Could you draw the right hand? It is a fixed mitten with a thumb. It doesn't grip, but students will strap things of up to 20 g to the palm, and it takes the knocks when the robot falls over.

It mounts under the forearm's flat cuff, which is 34.8 mm across and 39.4 fore and aft. Take the cuff's centre as zero: x outward, y forward, z up. The cuff's floor is 1.2 mm thick and has a slot from x −0.15 to 2.4 and y ±8.15. Behind the slot, inside the forearm, a block starts at x 2.4 with a 1.6 mm screw pilot along x at y 0, z 4.3. A driver reaches it from the body side. Once the hand is on, two screws for the forearm's lid go up into the cuff from below, at x −8.3, y −11.5 and −3; keep their 4.2 mm counterbores open to a driver. The palm faces the body. The hand should end no more than 30 mm below the cuff, and it hangs at the end of the arm, so every gram counts. The run is 60 a year.

Weight at the end of the arm loads every joint above it, so the mitten is a hollow shell with a 1 mm skin and a 3 mm top face, sintered from PA12. It is 17.6 mm thick, 32.6 wide and 23.8 long, and stays inside the cuff's outline. The thumb is solid where it stands out from the palm, because it is small and gets knocked first. It projects 8.6 mm.

A tenon 16 mm wide, 2.4 thick and 7.5 high goes up through the cuff's slot and lies against the block inside. The slot keeps the hand from turning, so one 2 mm screw through the tenon is enough. At 20 g the load is only 0.2 N.

A fall loads the hand far more, and the tenon stands on the top face alone. Take a knock of 50 N, ten times the weight of the 500 g robot, on the back of the hand 17 mm below the cuff. The hand levers on the palm's edge, 6 mm from the tenon's middle, and pulls at the tenon with 50 × 17 / 6 = 142 N. The screw bears that, at 142 / (2 × 2.4) = 30 MPa on the tenon. But over the 3.8 mm between the tenon and the palm's wall, a top face of 1 mm like the rest would bend at 142 × 3.8 / 2 / (16 × 1² / 6) = 101 MPa, and PA12 breaks at about 48. So the top face is thickened inward to 3 mm. The palm's wall stays 1 mm thick and hardly holds the edge of a thicker face, so nearly all the bending falls on the face beside the tenon. At 2 mm that would still be 142 × 3.8 / (16 × 2² / 6) = 51 MPa; at 3 mm it is 22 MPa. This adds 0.8 g. The powder holes go through the full 3 mm.

A closed shell would keep its unsintered powder. Two 6 mm holes in the top face let it out, and the cuff hides them once the hand is on.

CAD program (CadQuery, mm):

```python
"""Right hand. z = 0 is the elbow's axis, 37.4 above the cuff; x and y are the brief's."""

import cadquery as cq

WALL = 1.2
SKIN = 1
CLEAR_D = 2.3
PAD_D = 6.4
COLLAR_L = 3
CUFF_Z = -37.4
HAND_IN, HAND_OUT, HAND_HALF, HAND_TIP, HAND_R, HAND_EDGE, PALM_EDGE = -4.8, 12.8, 16.3, -61.2, 11.5, 7, 1.8
THUMB_X, THUMB_Y, THUMB_TIP, THUMB_R = -13.4, (2.5, 14.5), -51.9, 2.6
TENON_X = (0, 2.4)
TENON_HALF = 8
TENON_H = 7.5
HAND_HOLE = (7, 6, 6)
HAND_TOP_T = 3  # the top face carries the tenon, and takes the knocks of a fall


def brick(xs, ys, zs):
    size = [b - a for a, b in (xs, ys, zs)]
    return cq.Workplane("XY").box(*size, centered=False).translate((xs[0], ys[0], zs[0]))


def mitten_form(inset=0.0, top=0.0):
    """Its flat top lies so far below the cuff."""
    return (
        brick(
            (HAND_IN + inset, HAND_OUT - inset),
            (inset - HAND_HALF, HAND_HALF - inset),
            (HAND_TIP + inset, CUFF_Z - top),
        )
        .faces("<Z").edges("|X").fillet(HAND_R - inset)
        .faces(">X").edges("not >Z").fillet(HAND_EDGE - inset)
        .faces("<X").edges("not >Z").fillet(PALM_EDGE - inset)
    )


def make_right_hand():
    thumb = (
        brick((THUMB_X, HAND_IN + THUMB_R), THUMB_Y, (THUMB_TIP, CUFF_Z))
        .edges("not >Z").fillet(THUMB_R)
    )
    tenon = brick(TENON_X, (-TENON_HALF, TENON_HALF), (CUFF_Z, CUFF_Z + TENON_H))
    screw = (
        cq.Workplane("YZ", origin=(TENON_X[0], 0, CUFF_Z + TENON_H - PAD_D / 2))
        .circle(CLEAR_D / 2)
        .extrude(COLLAR_L)
    )
    # let the powder out
    x, y, size = HAND_HOLE
    holes = (
        cq.Workplane("XY", origin=(0, 0, CUFF_Z))
        .pushPoints([(x, y), (x, -y)])
        .circle(size / 2)
        .extrude(-(HAND_TOP_T + WALL))
    )
    return (
        mitten_form()
        .union(thumb)
        .cut(mitten_form(SKIN, HAND_TOP_T))
        .union(tenon)
        .cut(screw)
        .cut(holes)
    )


result = make_right_hand()
```
